This part closes the open front of a welded sheet box, 217 wide and 272 high, that gathers acid fumes and hot air for an exhaust fan, and it holds the box flat against a steel wall. From the box's lower left corner (x right, z up), the wall has M4 studs at x 20 and 125, z −12 and 284; a 0.4 kg fume box hangs in front on two M4 screws at (34, 106) and (104, 106) and opens at x 4 to 134, z 54.5 to 99 and 113 to 135; hot air comes through a 120 × 24 opening centred at (69, 28), and an 8 mm drain tube leaves at (165, 4). Keep within z −30 and 296. Condensate is phosphoric acid; 120 are needed yearly.

Warm phosphoric condensate runs down this face, so it is 316, laser cut from 1 mm sheet, welded tight round the box and passivated with it. The face and its drip ledge are both flat pieces: no bend is needed.

It is as wide as the box but 312 high, so that 20 mm stands out above and below as flanges. The four stud holes of 4.5 sit there, outside the sealed space. The windows match the fume box's, with a 14 mm bar left between them. That bar carries the two fixing screws. One millimetre of sheet holds barely one and a half turns of an M4 thread, so the holes are 6 mm, for the pilots of weld nuts. The drain's hole is 8.1, low enough for a tube with a 1 mm wall to empty the box's floor.

Without a ledge, what runs down from the fume windows meets the hot-air opening 14.5 mm below their sill, and can drip out through it onto the steel wall. So a strip of the same sheet, 130 long and 10 wide, is welded to the inner side at z 47, from x 4 to 134: 5 mm past the opening at each end. The weld runs along its whole upper edge, so that nothing seeps behind it, and is made before the face goes onto the box. The ledge slopes down into the box at 20 degrees; its drops fall 9 mm clear of the face, and its lower edge stays 2.6 mm above the opening, out of the hot air's way.

CAD program (CadQuery, mm):

```python
"""Plenum face.

x, y and z run from the machine's front left corner on the bench: the box's lower left corner lies at x 380, z 120.
The face lies against the wall at y 321.5, with the box behind it.
"""

import cadquery as cq

SHEET, THIN = 1.5, 1  # painted covers; stainless liners
FLANGE, FLANGE_HOLE = 20, 12  # a fixing flange, and its holes from the box's outside
CLEAR = {3: 3.4, 4: 4.5, 5: 5.5, 6: 6.6}
WELD_NUT_HOLE = 6
WIDTH = 600
DECK_DEPTH = 320
WALL_BACK = DECK_DEPTH + SHEET
GASKET_T = 2
GASKET_SQUEEZE = 0.4
BOX_W = 150
BOX_H = 94
BOX_Z = 221
BOX_LID_T = 3
BOX_FALL = 1
BOX_FOOT, BOX_TOP = BOX_Z - BOX_H / 2, BOX_Z + BOX_H / 2 - BOX_LID_T
BOX_SCREWS, BOX_BAR, BOX_RIM = [(-35, 226), (35, 226)], 14, 10  # reached through the mouth; the bar that they pass; the rim round the back's windows
PLENUM_X = (380, WIDTH - SHEET - GASKET_T + GASKET_SQUEEZE)
PLENUM_Z = (120, 392)
HOT_AIR_WINDOW = (148, 120, 24)  # z, width, height: for the hot air over the emitters
DRIP_LEDGE = (167, 10, 20)  # z at the face, width, slope: it keeps the fume windows' condensate out of the hot-air window
DRIP_D = 8
DRIP_WALL = 1
DRIP_AT = (545, PLENUM_Z[0] + THIN + DRIP_D / 2 - DRIP_WALL)  # its bore is level with the floor
PLENUM_STUDS = [(x, z) for x in (400, 505) for z in (PLENUM_Z[0] - FLANGE_HOLE, PLENUM_Z[1] + FLANGE_HOLE)]
AXIS_X = 449


def front(y):
    """The plane at that depth, with x and z as its coordinates."""
    return cq.Workplane("XZ", origin=(0, y, 0))


def holes(body, plane, d, points, depth=2 * SHEET):
    return body.cut(plane.pushPoints(points).circle(d / 2).extrude(-depth))


def window(body, plane, centre, w, h, r, depth=2 * SHEET):
    opening = plane.pushPoints([centre]).rect(w, h).extrude(-depth).edges("|Y").fillet(r)
    return body.cut(opening)


def plenum_ways(body, plane, drip_hole):
    z, w, h = HOT_AIR_WINDOW
    body = window(body, plane, (AXIS_X, z), w, h, 5)
    return holes(body, plane, drip_hole, [DRIP_AT])


BOX_FIXINGS = [(AXIS_X + x, z) for x, z in BOX_SCREWS]


def fume_ways(body, plane, screw_hole):
    """Two windows with the screws' bar between them; the lower one's sill is flush with the fume box's floor."""
    bar = BOX_SCREWS[0][1]
    for low, high in ((BOX_FOOT + SHEET - BOX_FALL, bar - BOX_BAR / 2), (bar + BOX_BAR / 2, BOX_TOP - BOX_RIM)):
        body = window(body, plane, (AXIS_X, (low + high) / 2), BOX_W - 2 * BOX_RIM, high - low, 2)
    return holes(body, plane, screw_hole, BOX_FIXINGS)


(left, right), (low, high) = PLENUM_X, PLENUM_Z
face = (
    front(WALL_BACK)
    .pushPoints([((left + right) / 2, (low + high) / 2)])
    .rect(right - left, high - low + 2 * FLANGE)
    .extrude(-THIN)
    .edges("|Y")
    .fillet(3)
)
face = plenum_ways(face, front(WALL_BACK), DRIP_D + 0.1)
face = fume_ways(face, front(WALL_BACK), WELD_NUT_HOLE)
face = holes(face, front(WALL_BACK), CLEAR[4], PLENUM_STUDS)

ledge_z, ledge_w, slope = DRIP_LEDGE
ledge = (  # welded on, as long as the fume windows are wide
    cq.Workplane("XY", origin=(0, 0, -THIN))
    .box(BOX_W - 2 * BOX_RIM, ledge_w, THIN, centered=(True, False, False))
    .rotate((0, 0, 0), (1, 0, 0), -slope)
    .translate((AXIS_X, WALL_BACK + THIN, ledge_z))
)

result = face.union(ledge)
```
